Please design the mount for the wrist-bend motor, which must also let a fitter tension its belt. One per arm, 150 a year, under a sealed cover.

Datum: the motor shaft's nominal centre on the forearm's flat side face.

- Motor: 40 mm square flange against the mount's inner side, pilot 30 mm and 2.5 high, M4 screws at (16.3,16.3) and (-16.3,-16.3). Its body hangs in a 44 mm square opening in the casting, centred at x = -0.5.
- Casting: M4 threads at (-28.1,0), (30.9,-25.4) and (34.9,16.6).
- Belt: it runs outside the mount to a pulley at (84.9,-10.4). Both pulleys carry it at 24.6 mm over its back.

The belt needs 3 mm of adjustment. Peak motor torque is 0.48 N m on a pitch radius of 11.5 mm, so the pull is about 42 N.

With only 42 N of belt pull, the plate's job is to keep the shaft square and let it slide. I cut it by laser from 6 mm 6061-T6, then bore the pilot and tap the motor's threads. Six millimetres gives the M4 screws a full thread.

The middle is a 42 mm square, smaller than the casting's opening, so the plate rests on three ears that reach out to the threads. The ears are 13 mm wide, which leaves metal round the slots for a washer. Two of them stand on either side of the belt, so their screws can be reached with the belt on.

Each slot is 4.5 mm wide with 3 mm of travel, and all three run along x. The belt's line is 7° off that, so nearly all the travel goes into tension. The 30 mm bore is H7 and centres the motor.

The model, in FreeCAD:

```python
"""J5 motor plate."""

import math
import FreeCAD as App
import Part
from FreeCAD import Vector

LEAD_IN = 0.5
CLEARANCE = 4.5
SIDE = 40
PILOT = 30
RING = 46
J5_CENTRES = 85.5
J5_MOTOR_ANGLE = 187
PLATE = 6
SLIDE = 3
SIZE = 4


def polar(radius, angle):
    return Vector(radius * math.cos(math.radians(angle)), radius * math.sin(math.radians(angle)), 0)


def mirrored(spots):
    return [Vector(p.x, -p.y, 0) for p in spots]


J5_MOTOR = polar(J5_CENTRES, J5_MOTOR_ANGLE)
J5_PLATE_SCREWS = Vector(-113, J5_MOTOR.y, 0), Vector(-54, 15, 0), Vector(-50, -27, 0)


def bar(a, b, width):
    """Square-ended bar from a to b."""
    along = b - a
    side = Vector(-along.y, along.x, 0).normalize() * (width / 2)
    outline = Part.makePolygon([a - side, b - side, b + side, a + side, a - side])
    return Part.Face(outline).extrude(Vector(0, 0, PLATE))


def slot(spot, width):
    """Round-ended slot along x, SLIDE between its end centres."""
    x, r = SLIDE / 2, width / 2
    outline = Part.Wire([
        Part.LineSegment(spot + Vector(-x, -r, 0), spot + Vector(x, -r, 0)).toShape(),
        Part.Arc(spot + Vector(x, -r, 0), spot + Vector(x + r, 0, 0), spot + Vector(x, r, 0)).toShape(),
        Part.LineSegment(spot + Vector(x, r, 0), spot + Vector(-x, r, 0)).toShape(),
        Part.Arc(spot + Vector(-x, r, 0), spot + Vector(-x - r, 0, 0), spot + Vector(-x, -r, 0)).toShape(),
    ])
    return Part.Face(outline).extrude(Vector(0, 0, PLATE))


def motor_plate(at, screws):
    """Motor plate about its motor's shaft, with an ear and a slot for each screw."""
    limit = SIDE / 2 - 9
    width = SIDE + 2
    plate = Part.makeBox(width, width, PLATE, Vector(-width / 2, -width / 2, 0))
    corners = [e for e in plate.Edges if abs(e.CenterOfMass.z - PLATE / 2) < 0.01]
    plate = plate.makeFillet(5, corners)

    spots = [screw - at for screw in screws]
    ears = []
    for spot in spots:
        root = Vector(max(-limit, min(limit, spot.x)), max(-limit, min(limit, spot.y)), 0)
        ears += [bar(root, spot, 2 * SIZE + 5), slot(spot, 2 * SIZE + 5)]
    plate = plate.multiFuse(ears).removeSplitter()

    for spot in spots:
        plate = plate.cut(slot(spot, CLEARANCE))

    # Pilot seat with its lead-in
    plate = plate.cut(Part.makeCylinder(PILOT / 2, PLATE))
    plate = plate.cut(Part.makeCone(PILOT / 2 + LEAD_IN, PILOT / 2 - LEAD_IN, 2 * LEAD_IN))

    # Tapped holes for the motor bolts
    for angle in (45, 225):
        plate = plate.cut(Part.makeCylinder(SIZE / 2, PLATE, polar(RING / 2, angle)))
    return plate


result = motor_plate(mirrored([J5_MOTOR])[0], mirrored(J5_PLATE_SCREWS))
Part.show(result)
```
